A hand lever on a spreader lifts a rod, and this part turns that lift into the rearward movement of the feed gate.

- It swings on a fixed nylon spacer, 12 mm outside diameter. That pivot is the datum.
- The gate is a 1.21 mm sheet, its underside 32.7 mm below the pivot. It must move 25 mm horizontally, about evenly either side of the pivot.
- The gate offers an upright slot, 12.2 mm along the travel and 3.4 mm wide.
- The rod has a 6 mm end, comes down from above and behind at 66 degrees to the ground, and moves 18 mm with up to 90 N.
- A return spring of 1.4 mm wire on the same pivot hooks in 16 mm from the centre, 25 degrees from the gate's arm toward the rod's.
- Damp and salty; 30,000 a year.

The two travels set the arms: 25 over 18 is a ratio of 1.39. The gate's arm is 32.7 mm, to reach the sheet, so the rod's hole sits at 23.5 mm. It lies 52 degrees round from the gate's arm, on the rear side, where the rod pulls within 37 degrees of square through the whole 45 degree swing.

The finger ends in a 12 mm disc, which keeps the play in the gate's slot between 0.2 mm and about 0.5 mm as the arm tilts. Behind it the neck is 5 mm wide; 65 N at the finger bends it to about 66 MPa.

All this lies in one plane, so the crank is pierced and blanked from 1.9 mm mild steel and zinc plated. The pivot hole is 12.3 mm with 3.9 mm of metal round it, the rod's hole 6.3 mm, and the spring's 3 mm.

The part in CadQuery (millimetres):

```python
"""Gate crank, with the pivot's centre at the origin. At mid-swing +X points down, along the gate's arm, and +Y to the front."""

import math

import cadquery as cq


def polar(radius, angle):
    a = math.radians(angle)
    return cq.Vector(radius * math.cos(a), radius * math.sin(a), 0)


SHEET = 1.9
PIVOT_HOLE = 6.3
ARBOR_D = 12
CRANK_R = 23.5
CRANK_ANGLE = -52
FINGER_L = 32.7
FINGER_D = 12
CRANK_PIN = polar(CRANK_R, CRANK_ANGLE)
HOOK_R = 16
HOOK_HOLE = 3
HOOK_ANGLE = -25

crank = (
    cq.Workplane("XY")
    .polyline([polar(10, 80), (FINGER_L - 8, 2.5), (FINGER_L, 2.5), (FINGER_L, -2.5), (FINGER_L - 10, -2.5),
               CRANK_PIN + polar(7.5, 5), CRANK_PIN + polar(7.5, -135), polar(10, -135)])
    .close()
    .extrude(SHEET)
)
for centre, radius in (((0, 0), 10), (CRANK_PIN, 7.5), ((FINGER_L, 0), FINGER_D / 2)):
    crank = crank.union(cq.Workplane("XY").pushPoints([centre]).circle(radius).extrude(SHEET))
for centre, d in (((0, 0), ARBOR_D + 0.3), (CRANK_PIN, PIVOT_HOLE), (polar(HOOK_R, HOOK_ANGLE), HOOK_HOLE)):
    crank = crank.cut(cq.Workplane("XY").pushPoints([centre]).circle(d / 2).extrude(SHEET))

result = crank
```
